A mower's cutting deck hangs from two upright plates on each side. When its front edge meets a stump, the plates try to tilt and tear at the deck. A member along the deck must tie their feet together.

- The deck's top is a flat 3 mm steel sheet.
- The plates are 6 mm thick, with feet 68 mm long and centres 540 mm apart along travel.
- Each plate's pin is 286 mm above the deck and takes 785 N along travel.
- A cross rib reaches the member from the inner side, 115 mm from the rear plate's centre.
- The deck is hosed down and collects wet clippings.
- Two per machine, 600 a year.

Each pin puts 785 × 0.286 = 225 Nm into a plate's foot. A 3 mm sheet has little stiffness against that, so a strip on edge carries the moment along the deck.

I take S235, 4 mm thick, 45 mm high and 560 mm long. It laps 10 mm past the centre of each plate and is welded to their outer faces and to the deck. Its section modulus is 4 × 45² / 6 = 1,350 mm³, so it reaches 166 MPa without counting the deck, which helps as a flange. Yield is 235 MPa.

Standing outside the plates, it passes them in one straight piece, and the cross rib can butt against its inner face.

The blank is laser-cut and needs no fold. The two upper corners are rounded to 8 mm.

Wet clippings would rust bare S235, and water would creep in where the strip laps the plates and stands on the deck. Any seam that the welds leave open is closed with seam sealer, and the strip is painted together with the deck.

CAD program (build123d, mm):

```python
"""Stringer."""

import math
from functools import cache
from build123d import *

WEB_T = 4
DECK_RIB_H = 45
STRINGER_LAP = 10
PIVOT_X = (-440, 100)


def outline(points, r=0):
    """A flat face through (x, y) or (x, y, corner radius)."""
    face = Face(Wire.make_polygon([p[:2] for p in points]))
    for p in points:
        if radius := p[2] if len(p) > 2 else r:
            face = face.fillet_2d(radius, [min(face.vertices(), key=lambda v: math.dist((v.X, v.Y), p[:2]))])
    return face if face.normal_at().Z > 0 else -face


@cache
def make_stringer():
    """It joins the feet of two hangers, and takes their bending when the deck meets a stump.
    Drawn lying flat: x runs along travel from midway between the hangers, y is the height above the deck."""
    half = (PIVOT_X[1] - PIVOT_X[0]) / 2 + STRINGER_LAP
    with BuildPart() as part:
        extrude(outline([(-half, 0, 0), (half, 0, 0), (half, DECK_RIB_H, 8), (-half, DECK_RIB_H, 8)]), WEB_T / 2, both=True)
    return part.part


result = make_stringer()
```
